- Keeps two hinge cheeks apart in a drone's folding arm while a nut clamps the hinge to set its friction.
- The cheeks' inner faces are 33 mm apart and may close by about 0.1 mm.
- A 10 mm pin runs across. Round it, a bush of 14.04 mm diameter stands 2 mm proud of each inner face.
- Clamping force: 7.6 kN along the pin, held permanently.
- Cables pass overhead; their passage comes within 12 mm of the pin's axis.
- Wet, outdoor use. 400 a year.

This is a column in compression, so a plain turned tube is enough. I make it 32.9 mm long. The nut then draws the cheeks in by 0.1 mm before they seat, and after that the force runs through the spacer and not through bending cheeks.

The bore is 14.5 mm. It fits over the proud ends of both bushes, which hold the spacer round the pin without another feature. These ends stand only 29 mm apart, so the spacer is set between the cheeks first, and both bushes are then pressed in from outside. An outside diameter of 20 mm leaves 2 mm to the cables' passage and gives 149 mm² of section. At 7.6 kN that is 51 MPa, low for 6061-T6.

It is drilled and parted from bright bar, whose surface serves as the outside. The ends are faced to length, since only that dimension matters to the hinge. Anodising protects it from the wet.

CAD program (build123d, mm):

```python
"""Hinge spacer. Rides on the bushes' ends, and carries the locknut's pull from cheek to cheek"""

from build123d import *

UP = (Align.CENTER, Align.CENTER, Align.MIN)
PITCH = {4: 0.7, 5: 0.8, 8: 1.25, 12: 1.75}
LEAD = 0.5  # lead-in chamfer of seats and spigots
HINGE_PLAY = 0.1  # between the cheeks and the spacer, until the nut is drawn up
CHEEK_IN = 16.5
BUSH_SEAT = 14
HINGE_SPACER_D = 20


def facing(at, way):
    """A place whose z points along way."""
    return Plane(Vector(at), z_dir=way).location


def cut_holes(bores):
    """Sinks the holes into the part that is being built."""
    for bore in dict.fromkeys(b._replace(at=None, way=None) for b in bores):
        with Locations(*[facing(b.at, b.way) for b in bores if b[2:] == bore[2:]]):
            Cylinder(bore.d / 2, bore.depth, align=UP, mode=Mode.SUBTRACT)
            if bore.kind == "tap":
                Cylinder((bore.d - PITCH[bore.d]) / 2, bore.depth + 3 * PITCH[bore.d], align=UP, mode=Mode.SUBTRACT)
            if bore.kind == "ream":
                Cone(bore.d / 2 + LEAD, bore.d / 2, LEAD, align=UP, mode=Mode.SUBTRACT)


d = HINGE_SPACER_D
bore = BUSH_SEAT + 0.5
length = 2 * CHEEK_IN - HINGE_PLAY
holes = ()

with BuildPart() as tube:
    with BuildSketch():
        Circle(d / 2)
        if bore:
            Circle(bore / 2, mode=Mode.SUBTRACT)
    extrude(amount=length)
    cut_holes(holes)

result = tube.part
```
